Four M8 set screws in a prosthetic leg's receiver grip this piece and hang the whole foot on it, in sweat and rain, for a 100 kg wearer. The receiver expects a male pyramid 10.5 mm high, 16 mm across the flats at the top, with flats undercut by 15 degrees. Below the datum, the flat top of an aluminium dome, it has a round recess 21 mm wide and 3 mm deep, then a square socket of 12 mm with 2.5 mm corners, its mouth chamfered by 0.5 mm, down to 8.5 mm; an M8 screw comes up the middle, its tip 2 mm above the datum, and pulls with 24 kN; the set screws lift 10 kN of that and push sideways with up to 6 kN in a step. The flats must stay square to the foot within 0.5 degrees, and 600 are needed each year.

Set screws would dent a soft metal and work loose, so this is stainless 420, cut from bar that is bought hard; no heat treatment then distorts the fits.

A 20.96 mm collar fills the recess and bears on its floor. The shank is 11.94 mm square and ends 8 mm down, clear of the socket's floor. Its 0.03 mm of play a side, over flats about 3.5 mm long from the middle, allows 0.5 degrees of turn. Each head flat is milled parallel to a side of the shank, so the socket sets them all.

The M8 thread starts at the shank's end and takes 10 mm of screw. Above it a 6.8 mm bore runs out at the top. Beside the thread the neck is only 2 mm thick at the flats' roots, so those roots are rounded to 0.76 mm, and this is the place to watch in a load test. The surface is polished and passivated.

The model, in CadQuery:

```python
"""Pyramid."""

import math
import cadquery as cq

SCREW_D = 8
PYRAMID_H, PYRAMID_D, PYRAMID_AF, PYRAMID_UNDERCUT = 10.5, 18, 16, 15  # the usual male pyramid, for a four-screw receiver
PYRAMID_BAND, PYRAMID_NECK, NECK_R = 1.5, 15, 1.2
PYRAMID_ROOT, PYRAMID_ROOT_R = 2.3, 0.76
COLLAR_D, COLLAR_T, PYRAMID_BORE = 21, 0.8, 6.8
COLLAR_SINK, COLLAR_PLAY = 3, 0.04  # the collar goes on down into a recess of the dome, and bears on its flat floor
SHANK_W = 12
SHANK_R = 2.5
SHANK_PLAY = 0.06
SHANK_END = -8
ROOT_R = 0.38
DRAW_THREAD = 4.5
LEAD_IN, EDGE_BREAK = 0.5, 0.3


def tan(degrees):
    return math.tan(math.radians(degrees))


def rim_box(low, high, across):
    """Selects the edges that lie wholly between two levels, and within a square so wide."""
    return cq.selectors.BoxSelector((-across / 2, -across / 2, low), (across / 2, across / 2, high), boundingbox=True)


def turned_body():
    """The turned outside: head, neck and collar."""
    head, collar = PYRAMID_D / 2, (COLLAR_D - COLLAR_PLAY) / 2
    return (
        cq.Workplane("XZ")
        .polyline([
            (0, PYRAMID_H), (head - LEAD_IN, PYRAMID_H), (head, PYRAMID_H - LEAD_IN), (head, PYRAMID_H - PYRAMID_BAND),
            (PYRAMID_NECK / 2, PYRAMID_ROOT), (collar, COLLAR_T),
            (collar, LEAD_IN - COLLAR_SINK), (collar - LEAD_IN, -COLLAR_SINK), (0, -COLLAR_SINK),
        ])
        .close()
        .revolve(360, (0, 0, 0), (0, 1, 0))
        .edges(cq.selectors.RadiusNthSelector(0))  # the neck
        .fillet(NECK_R)
    )


shank = (
    cq.Workplane("XY")
    .rect(SHANK_W - SHANK_PLAY, SHANK_W - SHANK_PLAY)
    .extrude(SHANK_END)
    .edges("|Z")
    .fillet(SHANK_R)
    .faces("<Z")
    .chamfer(LEAD_IN)
)

flat = (
    cq.Workplane("XZ")
    .rect(PYRAMID_H, PYRAMID_H, centered=False)
    .extrude(COLLAR_D, both=True)
    .edges("|Y and <X and <Z")
    .fillet(PYRAMID_ROOT_R)
    .rotate((0, 0, 0), (0, 1, 0), PYRAMID_UNDERCUT)
    .translate((PYRAMID_AF / 2 - (PYRAMID_H - PYRAMID_ROOT) * tan(PYRAMID_UNDERCUT), 0, PYRAMID_ROOT))
)

pyramid = (
    turned_body()
    .union(shank)
    .edges(rim_box(-COLLAR_SINK - 0.1, -COLLAR_SINK + 0.1, SHANK_W + 1))
    .fillet(ROOT_R)
)
for k in range(4):
    pyramid = pyramid.cut(flat.rotate((0, 0, 0), (0, 0, 1), 90 * k))

pyramid = pyramid.faces("<Z").workplane().cboreHole(PYRAMID_BORE, SCREW_D, DRAW_THREAD - SHANK_END)
pyramid = (
    pyramid.faces("<Z or >Z")
    .edges(rim_box(SHANK_END - 1, PYRAMID_H + 1, SCREW_D + 2 * EDGE_BREAK))
    .chamfer(EDGE_BREAK)
)

result = pyramid
```
